The lid of a 600 x 800 server cabinet closes its top and holds its cooling unit. Taking its centre as datum, lengthwise (front positive) then sideways, it sits on two frames with M8 bolts, into weld nuts on its lips, at ±301 and ±329 by ±283. Their 3 mm flanges rise 22 into it at ±260.5 and ±375.5, ending at ±291 sideways.

Sprung door pins of 5 mm enter from below at (392, -289) and (-392, 289). Side locks swing a 2 mm cam up into it at ±273.8 sideways, mid-length. A fan unit of about 5 kg, 470 x 446 and 45 high, hangs centrally under the roof, with four fans of 115 mm bore at (±70, ±70) blowing upward. It hangs on four M6 weld studs at (±190, ±212). As it runs on 230 V, the cover is earthed, by an M6 weld stud at (-190, -245). A thermostat snaps into a 132 x 40 opening in the front, and a cable brush into a 324 x 60 one centred at -325. No opening may pass a 12.5 mm ball. Indoors; 2,000 a year.

The cover carries little beyond the fan unit, so 1.2 mm DC01 is enough. It is a folded tray, 90 high, turned upside down. Under the roof that leaves 45 for the fan unit and 22 for the frames' flanges, with about 22 between them.

Side lips of 35 take the frame bolts, pins and flanges. They also have 56 x 5 slots for the lock cams, with at least 1 mm of play across the cam for the scatter of folded sheet.

Over the fans the roof has 1,024 holes of 8 mm. They open about 51,000 mm², more than the four fans' 41,500 mm² of bore, and stop the ball. Slots of 30 x 6 run round the walls; at the front the middle ones are left out for the thermostat.

It is turret punched and folded. The eight M8 nuts, the four M6 studs and the earth stud, which the model leaves out, are then welded on, and it is powder coated with their threads and the earth stud's flange masked. The end lips stop short of the sides to let the brake tools in.

The model, in FreeCAD:

```python
"""Top cover. Lies on its roof."""

import FreeCAD as App
import Part
from FreeCAD import Vector

WIDTH, DEPTH = 600, 800
BASE_H, FRAME_H, TOP_H = 40, 1440, 90
BASE_T = 2
CROSS_T = 3
TOP_T = 1.2
SIDE_LIP, END_LIP = 35, 20  # return lips of base and cover
LIP_BACK = 50  # an end lip stops this far, plus the wall's height, from the sides: room for the brake
SEAM = 0.3  # gap at folded corners, which stay unwelded
VENT_W = 6
VENT_PITCH = 15
END_VENTS = 32
SIDE_VENTS = 34
TOP_VENT_L = 30
ENTRY_L, ENTRY_W, ENTRY_Y = 324, 60, -325  # cable entries, in line through roof, cross members and base
MESH_D, MESH_PITCH, MESH_STEP = 8, 9.5, 8.25  # staggered holes, 64% open
ROOF_MESH = (32, 32)
CASTOR_H = 100
BAR_T = 6
BASE_Z = CASTOR_H + BAR_T
FRAME_Z = BASE_Z + BASE_H
TOP_Z = FRAME_Z + FRAME_H
HEIGHT = TOP_Z + TOP_H
FRAME_Y = 318
FRAME_D = 118
CROSS_L, FLANGE_PLAY = 582, (1, 0.5)  # the frames' flanges stand up into slots of the cover; play at their ends and faces
BOLT_X = 283
BOLT_Y = 315
BOLT_PITCH = 28
M8_HOLE = 9
CATCH_PLAY = 1  # before each cam, for the scatter of folded and bolted sheet
DOOR_W = 594
PIN_HOLE = 5.3
PIN_IN = 8
PIN_X = DOOR_W / 2 - PIN_IN
PIN_Y = DEPTH / 2 - PIN_IN
LOCK_PLAY = 0.2
PANEL_GRIP = 25
CAM_SLOT = (56, 5)
CAM_SLOT_AT = LOCK_PLAY - CATCH_PLAY + CAM_SLOT[1] / 2  # behind the barrel's end
STAT_Z = 1646
STAT_CUT = (132, 40)
FRONT_VENTS = 10
BOTH = (1, -1)


def row(count, pitch):
    return [(k - (count - 1) / 2) * pitch for k in range(count)]


def mirrored(*points):
    return [(sx * x, sy * y) for x, y in points for sx in BOTH for sy in BOTH]


def staggered(rows, holes):
    return [(x, y + MESH_PITCH * (k % 2 - 0.5) / 2) for k, x in enumerate(row(rows, MESH_STEP)) for y in row(holes, MESH_PITCH)]


BOLT_YS = [BOLT_Y + y for y in row(2, BOLT_PITCH)]
FRAME_BOLTS = mirrored(*[(y, BOLT_X) for y in BOLT_YS])
PIVOTS = mirrored((PIN_Y, PIN_X))
FLANGE_SLOT = (2 * (CROSS_T + FLANGE_PLAY[1]), SIDE_LIP)  # open at the lips' edges
FLANGE_SLOTS = mirrored(*[(FRAME_Y + y, CROSS_L / 2 + FLANGE_PLAY[0] - SIDE_LIP / 2) for y in row(2, FRAME_D - 2 * CROSS_T)])
CAM_SLOTS = [(0, s * (WIDTH / 2 - PANEL_GRIP - CAM_SLOT_AT)) for s in BOTH]
END_VENT_YS = row(END_VENTS, VENT_PITCH)
FRONT_VENT_YS = END_VENT_YS[:FRONT_VENTS] + END_VENT_YS[-FRONT_VENTS:]


def box(length, width, high, x=0, y=0, z=0):
    """A box centred on x and y that stands on z."""
    return Part.makeBox(length, width, high, Vector(x - length / 2, y - width / 2, z))


def rounded(block, radius):
    """Rounds the edges of a box that run along y."""
    edges = [e for e in block.Edges if abs(e.tangentAt(e.FirstParameter).y) > 0.9]
    return block.makeFillet(radius, edges)


def folded(t, length, span, high, lip):
    """A folded channel with return lips, long in y, with an inside radius of one thickness."""
    outside = rounded(box(span, length, high), 2 * t)
    inside = rounded(box(span - 2 * t, length, high - 2 * t, z=t), t)
    opening = box(span - 2 * lip, length, 4 * t, z=high - 2 * t)
    return outside.cut(inside).cut(opening)


def pan(t, length, width, high, side_lip, end_lip):
    """A tray on z = 0, long in x, whose end walls close the corners."""
    lip_end = width / 2 - high - LIP_BACK
    beyond_lips = [box(2 * length, width, high, y=s * (lip_end + width / 2), z=high - 3 * t) for s in BOTH]
    ear = width / 2 - lip_end - 2 * t
    ears = [
        box(t, ear, high - 2 * t, x, y, 2 * t)
        for x, y in mirrored((length / 2 - t / 2, width / 2 - ear / 2))
    ]
    ends = folded(t, width - 4 * t, length, high, end_lip).cut(beyond_lips)
    reliefs = [box(4 * t, 2 * width, 4 * t, x=s * length / 2, z=-2 * t) for s in BOTH]  # corner reliefs
    sides = folded(t, length - 2 * t - 2 * SEAM, width, high, side_lip)
    sides.rotate(Vector(0, 0, 0), Vector(0, 0, 1), 90)
    return sides.cut(reliefs).fuse([ends] + ears).removeSplitter()


def perforated(blank, t, rows, holes):
    """Puts a staggered field of holes in the middle of a sheet on z = 0, a quarter of a row at a time."""
    length = holes * MESH_PITCH / 4
    punches = [Part.makeCylinder(MESH_D / 2, t, Vector(0, y, 0)) for y in row(holes // 4, MESH_PITCH)]
    strip = box(MESH_STEP, length, t).cut(punches).Solids[0]
    field = [box(MESH_STEP, holes * MESH_PITCH, 4 * t, x, y, -2 * t) for x, y in staggered(rows, 1)]
    border = blank.cut(field).Solids[0]
    strips = [strip.translated(Vector(x, y + dy, 0)) for x, y in staggered(rows, 1) for dy in row(4, length)]
    return border.fuse(strips)


def vents(origin, along, places, length):
    """A row of upright slots along one wall."""
    through = along.cross(Vector(0, 0, 1)) * (2 * BASE_T)
    side = along * (VENT_W / 2)
    up = Vector(0, 0, (length - VENT_W) / 2)
    tip = Vector(0, 0, length / 2)
    outline = Part.Wire([
        Part.LineSegment(side - up, side + up).toShape(),
        Part.Arc(side + up, tip, up - side).toShape(),
        Part.LineSegment(up - side, (up + side) * -1).toShape(),
        Part.Arc((up + side) * -1, tip * -1, side - up).toShape(),
    ])
    slot = Part.Face(outline).extrude(through * 2)
    return [slot.translated(origin + along * p - through) for p in places]


cover = pan(TOP_T, DEPTH, WIDTH, TOP_H, SIDE_LIP, END_LIP)
cover = cover.cut([
    box(ENTRY_W, ENTRY_L, 4 * TOP_T, x=ENTRY_Y, z=-2 * TOP_T),
    box(4 * TOP_T, *STAT_CUT, x=DEPTH / 2, z=HEIGHT - STAT_Z - STAT_CUT[1] / 2),
])

# lips
lip_z = TOP_H - 2 * TOP_T
lip_cuts = [Part.makeCylinder(M8_HOLE / 2, 4 * TOP_T, Vector(x, y, lip_z)) for x, y in FRAME_BOLTS]
lip_cuts += [Part.makeCylinder(PIN_HOLE / 2, 4 * TOP_T, Vector(x, y, lip_z)) for x, y in PIVOTS]
lip_cuts += [box(*FLANGE_SLOT, 4 * TOP_T, x, y, lip_z) for x, y in FLANGE_SLOTS]
lip_cuts += [box(*CAM_SLOT, 4 * TOP_T, x, y, lip_z) for x, y in CAM_SLOTS]
cover = cover.cut(lip_cuts)

cover = cover.cut(vents(Vector(-DEPTH / 2, 0, TOP_H / 2), Vector(0, 1, 0), END_VENT_YS, TOP_VENT_L))
cover = cover.cut(vents(Vector(DEPTH / 2, 0, TOP_H / 2), Vector(0, 1, 0), FRONT_VENT_YS, TOP_VENT_L))
for s in BOTH:
    cover = cover.cut(vents(Vector(0, s * WIDTH / 2, TOP_H / 2), Vector(1, 0, 0), row(SIDE_VENTS, VENT_PITCH), TOP_VENT_L))

result = perforated(cover, TOP_T, *ROOF_MESH)
Part.show(result)
```
